- Lid and air-inlet end of a slide-in server supply, 200,000 a year. About 4 l/s enters here.
- Measure x from the plug end, y from the latch side, z from the underside.
- It rests on wall lips, 2.6 wide, top z 38.2, in a body 185 x 73.5. The bay roof is at z 40 to 40.5.
- The lips have gaps 8.6 long from x 86.1 and 171.6, both sides. An M3 thread sits at x 5, y 4.3.
- The fan reaches z 40 over x 0.8–28.8, y 31.5–71.5; the bay's edge must ride over it.
- The inlet, y 9.2–29.2, top z 34.7, must be shut in at x 0. A cord tie hooks in above it, at y 18.2, through a slot 9 wide.
- A card edge leaves at x 185, z 7–8.6, y 5.3–69.7. The body's sill below it reaches z 4.5.
- A 0.1 contact spring works through the lid: four 5 mm fingers at x 50.5, y 38.7 ± 4.8 and ± 13; 3.9 eyes at x 62, y 31.05 and 46.35.
- A 90 x 60 label must lie below the surface.

Galvanised steel, 0.8, pressed in a progressive die and folded down at both ends.

Four side tabs drop through the lip gaps. Their toes, 4 long, slide under the lips, so one countersunk screw is enough to lock the lid. The toes have a lead-in that draws it down.

The card end is a grille of 44 square holes, 5 wide on a 6 pitch. That is about 1,090 mm² open, or 3.7 m/s at 4 l/s. It stops above the card edge.

A notch clears the fan. In front of it a ramp 35 wide rises 1 mm at 16°, which leads the bay's edge up to within 0.05 of the fan's top. The notch ends at x 30.2, but across the ramp's width it runs on to the ramp's free edge at x 31. Ended straight, it would leave a strip 35 long and only 0.8 wide, no more than the sheet's thickness, between notch and ramp, and that would twist in the die. A flap at the plug end closes the inlet's window.

Four windows of 13 x 5.9 let the contact fingers through, and two drawn collars are rolled over to hold their strip. The label recess is 95 x 63.6 and 0.5 deep.

The part in FreeCAD (millimetres):

```python
"""Cover."""

import math

import FreeCAD as App
import Part
from FreeCAD import Vector

L, W, H = 185, 73.5, 39
T, R = 0.8, 0.7                      # sheet, inside bend radius
BEND = T + R
SEAM = T + 0.1                       # walls and cover begin behind the end panel
WALL_H = H - T
LIP = 2.6
HOOKS = (86.1, 171.6)                # the cover's toes slide under the lips that end here
TAB, TOE, TAB_DROP = 4, 4, 5.5
PLAY = 0.3                           # between pieces that bends place
SCREW = (5, 4.3)                     # cover screw
SINK_D, SINK_HOLE = 5.6, 4.4         # its countersink, for an undercut head
COLLAR_D = 3
EYE_D = 3.9
EYE_FLARE = 0.4
SILL_H = 4.5
COVER_INSET = 0.6
LABEL_X, LABEL_Y, LABEL_DEPTH = (69.5, 164.5), (5.6, 69.2), 0.5
RAMP_X, RAMP_L, RAMP_W, RAMP_RISE = 34.5, 3.5, 35, 16
VENT, VENT_PITCH, VENT_COUNT, VENT_Z = 5, 6, (11, 4), 23.7   # end grille
RETAINER_Y, RETAINER_W = 18.2, 9     # slots for a cord tie
FAN = 40
FAN_Y = 51.5
FAN_SEAT = 30.2
INLET_Y, INLET_Z = 19.2, 21
INLET_BODY = (20, 27.4)
EMI_T = 0.1
EMI_Y = 38.7
FINGERS = (-13, -4.8, 4.8, 13)
WINDOW_X, WINDOW_L, WINDOW_W = 50.5, 13, 5.9
EMI_RIVET_X, EMI_RIVET_PITCH = 62, 15.3
PCB_T, PCB_Z = 1.6, 7
PCB_TOP = PCB_Z + PCB_T
PCB_INSET = 3.25
EMI_RIVETS = [(EMI_RIVET_X, EMI_Y + s * EMI_RIVET_PITCH / 2) for s in (-1, 1)]

X, Y, Z = Vector(1, 0, 0), Vector(0, 1, 0), Vector(0, 0, 1)


def block(xs, ys, zs):
    return Part.makeBox(
        xs[1] - xs[0], ys[1] - ys[0], zs[1] - zs[0], Vector(xs[0], ys[0], zs[0])
    )


def rounded(solid, axis, radius):
    """Solid with its edges along the axis filleted."""
    edges = [e for e in solid.Edges if abs(e.tangentAt(e.FirstParameter).dot(axis)) > 0.99]
    return solid.makeFillet(radius, edges)


def folded(origin, across, start, edge, bottom, run):
    """Sheet that runs along the top from start, and bends down at the edge."""
    s = 1 if start > edge else -1

    def at(u, z):
        return origin + across * u + Z * z

    def bend_middle(radius):
        d = radius * math.sqrt(0.5)
        return at(edge + s * (BEND - d), H - BEND + d)

    top_outer, top_inner = at(edge + s * BEND, H), at(edge + s * BEND, H - T)
    low_outer, low_inner = at(edge, H - BEND), at(edge + s * T, H - BEND)
    end_outer, end_inner = at(edge, bottom), at(edge + s * T, bottom)
    outline = [
        Part.LineSegment(at(start, H), top_outer),
        Part.Arc(top_outer, bend_middle(BEND), low_outer),
        Part.LineSegment(low_outer, end_outer),
        Part.LineSegment(end_outer, end_inner),
        Part.LineSegment(end_inner, low_inner),
        Part.Arc(low_inner, bend_middle(R), top_inner),
        Part.LineSegment(top_inner, at(start, H - T)),
        Part.LineSegment(at(start, H - T), at(start, H)),
    ]
    return Part.Face(Part.Wire([c.toShape() for c in outline])).extrude(run)


flap = INLET_Y - INLET_BODY[0] / 2 + PLAY, INLET_Y + INLET_BODY[0] / 2 - PLAY
relief = SEAM + BEND + 0.1       # deep enough for the bend
sheet = (WALL_H, H)

cover = block((SEAM, L - BEND), (COVER_INSET, W - COVER_INSET), sheet)
cover = cover.cut(block((0, FAN_SEAT), (FAN_Y - FAN / 2 - PLAY, W), sheet))
cover = cover.cut(block((0, BEND + 0.4), (flap[0] - T, flap[1] + T), sheet))
for x in HOOKS:
    for ys in ((0, relief), (W - relief, W)):
        cover = cover.cut(block((x - TOE - 0.4, x + TAB + 1.6), ys, sheet))
for y in FINGERS:
    window = block(
        (WINDOW_X - WINDOW_L / 2, WINDOW_X + WINDOW_L / 2),
        (EMI_Y + y - WINDOW_W / 2, EMI_Y + y + WINDOW_W / 2),
        sheet,
    )
    cover = cover.cut(rounded(window, Z, 0.4))
for x, y in EMI_RIVETS:
    cover = cover.cut(Part.makeCylinder(COLLAR_D / 2, T, Vector(x, y, WALL_H)))
# the notch runs on to the ramp: a strip left between them would twist in the die
cover = cover.cut(block((FAN_SEAT, RAMP_X), (FAN_Y - RAMP_W / 2, FAN_Y + RAMP_W / 2), sheet))

# ramp that leads the bay's edge over the fan
ramp = block((-RAMP_L, 0), (-RAMP_W / 2, RAMP_W / 2), (-T / 2, T / 2))
ramp.rotate(Vector(0, 0, 0), Y, RAMP_RISE)
ramp.translate(Vector(RAMP_X, FAN_Y, H - T / 2))
cover = cover.fuse(ramp)

# label recess
dish = block(
    (LABEL_X[0] - LABEL_DEPTH, LABEL_X[1] + LABEL_DEPTH),
    (LABEL_Y[0] - LABEL_DEPTH, LABEL_Y[1] + LABEL_DEPTH),
    (H - LABEL_DEPTH, H + LABEL_DEPTH),
)
dish = rounded(dish, Z, 2 + LABEL_DEPTH)
rim = [e for e in dish.Edges if e.CenterOfMass.z < H - LABEL_DEPTH + 0.01]
dish = dish.makeChamfer(LABEL_DEPTH, rim)
cover = cover.fuse(dish.translated(Vector(0, 0, -T))).cut(dish)

# tabs whose toes hook under the lips
for x in HOOKS:
    heel, top = x + PLAY, WALL_H - BEND + 0.3
    tab = folded(Vector(heel, 0, 0), Y, relief + 0.5, SEAM, H - TAB_DROP, X * TAB)
    outline = [      # the toe's lead-in draws the cover down
        (heel, H - TAB_DROP),
        (heel, top),
        (heel - TOE / 2, top),
        (heel - TOE, top - 0.7),
        (heel - TOE, H - TAB_DROP),
        (heel, H - TAB_DROP),
    ]
    toe = Part.Face(Part.makePolygon([Vector(u, SEAM, z) for u, z in outline])).extrude(Y * T)
    hook = tab.fuse(toe)
    cover = cover.fuse(hook).fuse(hook.mirror(Vector(0, W / 2, 0), Y))

# flap that shuts the inlet's window
cover = cover.fuse(
    folded(
        Vector(0, flap[0], 0), X, BEND + 1, 0,
        INLET_Z + INLET_BODY[1] / 2 + PLAY, Y * (flap[1] - flap[0]),
    )
)
cover = cover.cut(
    block((0, 2.8), (RETAINER_Y - RETAINER_W / 2, RETAINER_Y + RETAINER_W / 2), (H - 2.2, H))
)

# end grille
cover = cover.fuse(
    folded(Vector(0, LIP + 0.3, 0), X, L - BEND - 1, L, H - 4, Y * (W - 2 * LIP - 0.6))
)
grille = block((L - T, L), (SEAM + 0.1, W - SEAM - 0.1), (PCB_TOP + 1, WALL_H - BEND))
for ys in ((SEAM + 0.1, PCB_INSET - 0.3), (W - PCB_INSET + 0.3, W - SEAM - 0.1)):
    grille = grille.fuse(block((L - T, L), ys, (SILL_H + 0.2, PCB_TOP + 1)))
vent = rounded(block((L - T, L), (-VENT / 2, VENT / 2), (-VENT / 2, VENT / 2)), X, 0.5)
vents = [
    vent.translated(Vector(
        0,
        W / 2 + (i - (VENT_COUNT[0] - 1) / 2) * VENT_PITCH,
        VENT_Z + (j - (VENT_COUNT[1] - 1) / 2) * VENT_PITCH,
    ))
    for i in range(VENT_COUNT[0])
    for j in range(VENT_COUNT[1])
]
cover = cover.fuse(grille).cut(vents)

sink = (SINK_D - SINK_HOLE) / 2
cover = cover.cut(Part.makeCylinder(SINK_HOLE / 2, T, Vector(*SCREW, WALL_H)))
cover = cover.cut(Part.makeCone(SINK_HOLE / 2, SINK_D / 2, sink, Vector(*SCREW, H - sink)))

# drawn collars, rolled over thin strip
for x, y in EMI_RIVETS:
    foot = Vector(x, y, WALL_H - EMI_T - 0.3)
    neck = Part.makeCylinder((COLLAR_D + T) / 2, EMI_T, Vector(x, y, WALL_H - EMI_T))
    roll = Part.makeCylinder(EYE_D / 2 + EYE_FLARE + 0.1, 0.3, foot)
    bore = Part.makeCylinder(COLLAR_D / 2, EMI_T + 0.3, foot)
    cover = cover.fuse(neck.fuse(roll).cut(bore))

result = cover.removeSplitter()
Part.show(result)
```
